This case holds a robot's right wheel drive and is also the wheel's swinging arm. 50,000 a year.

Datum: wheel axis at the tyre's outer side; x toward the motor, y up, z outboard.

- Axle bush 8 mm thick, z -5 to 3, inside a dished hub.
- Gear pins, 2 mm, at x 14.4, 27.6 and 40.8. Gears fill z 3.2 to 16.4; the largest, on the axle, has radius 11.2. A cover closes at z 16.6, held by three 2.2 mm tapping screws at (-8, -13.3), (44, -16) and (50, 19).
- Motor at x 54, front at z 1: nose 6 mm, two M2 screws at y ±8.5.
- Pivot pin, 4 mm, at (49, -24), fixed in the case; its supports face each other at z -11.4 and 15.4.
- Spring hook at (50, 19), z 7.5, pulling 10.4 N.
- Travel stops bear 13.5 mm above and below the axle-motor line.
- Wheel load 17 N, torque 0.48 N m; 44 N on the gear at x 14.4.
- Hair and dust outside, grease inside.

The case must hold gear centres under load, so I mould it in glass-filled PBT, which is stiff and shrinks little. The stops set its outline: a long tub with ends of radius 13.5. A wall of about 1.6 mm leaves some 0.6 mm round the largest gear.

The floor is 2 mm thick and takes the motor. Each pin stands in a boss that rises to just under its gear, so its hole deepens from 1.3 mm at the motor's end to 7.9 mm next to the axle, where 44 N act.

The bush sits in a 12.4 mm boss that reaches into the hub, close beside the wheel load, and makes a long way round for hair. The pivot tube is 26 mm long, which steadies the arm against tilting. It grips the pin only in its middle 6 mm, and a web ties it to the tub. A 5.2 mm peg takes the spring. All of it draws along z, so the mould needs no slide.

CAD program (FreeCAD, mm):

```python
"""Right gear case. z counts from the robot's middle, so the brief's z = 0 lies at 115 here."""

import math
import FreeCAD as App
import Part
from FreeCAD import Vector

DRAFT = 0.6
GRIP = 0.06  # interference of a pressed seat
SMALL_PILOT = 1.8
MODULE = 0.6
PINION_TEETH = 12
WHEEL_TEETH = 32
AXLE_TEETH = 36
LAYER = 3.3
STAGE = MODULE * (PINION_TEETH + WHEEL_TEETH) / 2
LAST_STAGE = MODULE * (PINION_TEETH + AXLE_TEETH) / 2
GEAR_PIN, PIN_FLOOR = 2, 0.8  # the pins stand in blind holes at both ends
CASE_R = 13.5
CASE_Y = 116
CASE_FLOOR = 118
CASE_RIM = 131.6
GEAR_PLACES = [LAST_STAGE + k * STAGE for k in (2, 1, 0)]  # along the arm, from the motor's end
MOTOR_PLACE = LAST_STAGE + 3 * STAGE
ARM_PIVOT = (49, -24)  # in the arm's frame, whose origin is the axle
ARM_HORN = (50, 19)
ARM_SCREWS = [(-8, -13.3), (44, -16), ARM_HORN]
PIVOT_D = 4
PIVOT_Y0 = 104
PIVOT_Y1 = 130
HORN_D = 5.2


def polar(r, angle, x, y, z):
    return Vector(x + r * math.cos(math.radians(angle)), y + r * math.sin(math.radians(angle)), z)


def belt(circles, z, inset=0):
    """The outline that wraps circles (x, y, r), taken counterclockwise."""
    circles = [(x, y, r - inset) for x, y, r in circles]
    ways = [math.degrees(math.atan2(b[1] - a[1], b[0] - a[0]) - math.acos((a[2] - b[2]) / math.dist(a[:2], b[:2])))
            for a, b in zip(circles, circles[1:] + circles[:1])]
    edges = []
    for k, (x, y, r) in enumerate(circles):
        nx, ny, nr = circles[(k + 1) % len(circles)]
        start = ways[k - 1]
        sweep = (ways[k] - start) % 360
        end = polar(r, ways[k], x, y, z)
        edges.append(Part.Arc(polar(r, start, x, y, z), polar(r, start + sweep / 2, x, y, z), end).toShape())
        edges.append(Part.LineSegment(end, polar(nr, ways[k], nx, ny, z)).toShape())
    return Part.Wire(edges)


def drawn_in(z0, z1, slope=DRAFT):
    return abs(z1 - z0) * math.tan(math.radians(slope))


def drafted(circles, z0, z1):
    """The belt around the circles at z0, extruded to z1 and drawn in by the draft."""
    return Part.makeLoft([belt(circles, z0), belt(circles, z1, drawn_in(z0, z1))], True, True)


def block(x0, x1, y0, y1, z0, z1):
    """A rib, pad or pocket with its size at z0."""
    wires = []
    for z, i in ((z0, 0), (z1, drawn_in(z0, z1))):
        wires.append(Part.makePolygon([Vector(x0 + i, y0 + i, z), Vector(x1 - i, y0 + i, z), Vector(x1 - i, y1 - i, z),
                                       Vector(x0 + i, y1 - i, z), Vector(x0 + i, y0 + i, z)]))
    return Part.makeLoft(wires, True, True)


def boss(x, y, d, z0, z1, slope=DRAFT):
    """A round boss or pocket of diameter d at z0."""
    place, way = Vector(x, y, z0), Vector(0, 0, math.copysign(1, z1 - z0))
    if not slope:
        return Part.makeCylinder(d / 2, abs(z1 - z0), place, way)
    return Part.makeCone(d / 2, d / 2 - drawn_in(z0, z1, slope), abs(z1 - z0), place, way)


def post(x, y, top, foot, d):
    """A boss with its size at the free end."""
    return boss(x, y, d, top, foot, -DRAFT)


def bore(x, y, d, z0, z1):
    return boss(x, y, d, z0, z1, 0)


def mouth(x, y, d, z, way, size=0.4):
    """Lead-in of a hole that runs from z along way."""
    return Part.makeCone(d / 2 + size, d / 2 - 0.1, size + 0.1, Vector(x, y, z), Vector(0, 0, way))


GEAR_GATE = 5.5


def case_outline(inset=0):
    return [(0, 0, CASE_R - inset), (MOTOR_PLACE, 0, CASE_R - inset)]


def case_ears(z0, z1):
    """The two screw ears."""
    return [drafted([(*ARM_SCREWS[0], 2.8), (-5.5, -9.2, 3)], z0, z1), drafted([(*ARM_SCREWS[1], 2.8), (ARM_SCREWS[1][0], -11, 3)], z0, z1)]


def horn(z0, z1):
    return drafted([(*ARM_HORN, 3.2), (ARM_HORN[0], 6, 7)], z0, z1)


MOTOR_SCREWS = [(MOTOR_PLACE, -8.5), (MOTOR_PLACE, 8.5)]


def make_right_gear_case():
    px, py = ARM_PIVOT
    case = drafted(case_outline(), CASE_Y, CASE_RIM)
    case = case.multiFuse([*case_ears(CASE_Y, CASE_RIM), horn(CASE_Y, CASE_FLOOR), boss(*ARM_HORN, HORN_D, CASE_FLOOR, CASE_RIM)]).removeSplitter()
    # pivot tube and its web
    case = case.multiFuse([drafted([(px, py, 4.3), (px, -9, 8)], CASE_Y, CASE_FLOOR), boss(px, py, 8, CASE_FLOOR, PIVOT_Y1), boss(px, py, 8, CASE_Y, PIVOT_Y0),
                           block(px - 1, px + 1, py + 2, -CASE_R + 1, CASE_FLOOR, PIVOT_Y1 - 1), boss(0, 0, 12.4, CASE_Y, CASE_FLOOR - 8)]).removeSplitter()
    root = [e for e in case.Edges if isinstance(e.Curve, Part.Circle)
            and e.Curve.Center.distanceToPoint(Vector(0, 0, CASE_Y)) < 0.001 and abs(e.Curve.Radius - 6.2) < 0.001]
    case = case.makeFillet(0.8, root)
    cavity = drafted(case_outline(1.6), CASE_RIM, CASE_FLOOR)
    cavity = cavity.makeFillet(0.8, [e for e in cavity.Edges if abs(e.CenterOfMass.z - CASE_FLOOR) < 0.001])
    case = case.cut(cavity)
    case = case.cut(boss(GEAR_PLACES[0], 0, 2 * GEAR_GATE + 4, CASE_FLOOR, CASE_FLOOR - 0.4, 45))  # under the gate of the first gear
    case = case.multiFuse([post(u, 0, CASE_FLOOR + 0.1 + k * LAYER, CASE_FLOOR - 1, 4.8) for k, u in enumerate(GEAR_PLACES)]).removeSplitter()
    case = case.cut([bore(0, 0, 8 - GRIP, CASE_Y - 2.8, CASE_FLOOR), post(0, 0, CASE_Y - 2.8, CASE_FLOOR - 8, 8 - GRIP), mouth(0, 0, 8, CASE_FLOOR - 8, 1)])  # seat of the bush
    seat = PIVOT_D - GRIP / 2  # grips the pin's knurl; the drafted ends let the arm tilt by 0.4 degrees at most
    case = case.cut([bore(px, py, seat, CASE_Y - 3, CASE_Y + 3), post(px, py, CASE_Y - 3, PIVOT_Y0, seat), post(px, py, CASE_Y + 3, PIVOT_Y1, seat), mouth(px, py, PIVOT_D, PIVOT_Y1, -1)])
    case = case.cut([bore(MOTOR_PLACE, 0, 6.1, CASE_Y, CASE_FLOOR), *(bore(x, y, 2.2, CASE_Y, CASE_FLOOR) for x, y in MOTOR_SCREWS),
                     *(hole for u in GEAR_PLACES for hole in (bore(u, 0, GEAR_PIN - GRIP / 3, CASE_Y + PIN_FLOOR, CASE_Y + 3), post(u, 0, CASE_Y + 3, CASE_RIM, GEAR_PIN - GRIP / 3))),
                     *(boss(x, y, SMALL_PILOT, CASE_RIM, CASE_FLOOR) for x, y in ARM_SCREWS)])
    return case.removeSplitter()


result = make_right_gear_case()
Part.show(result)
```
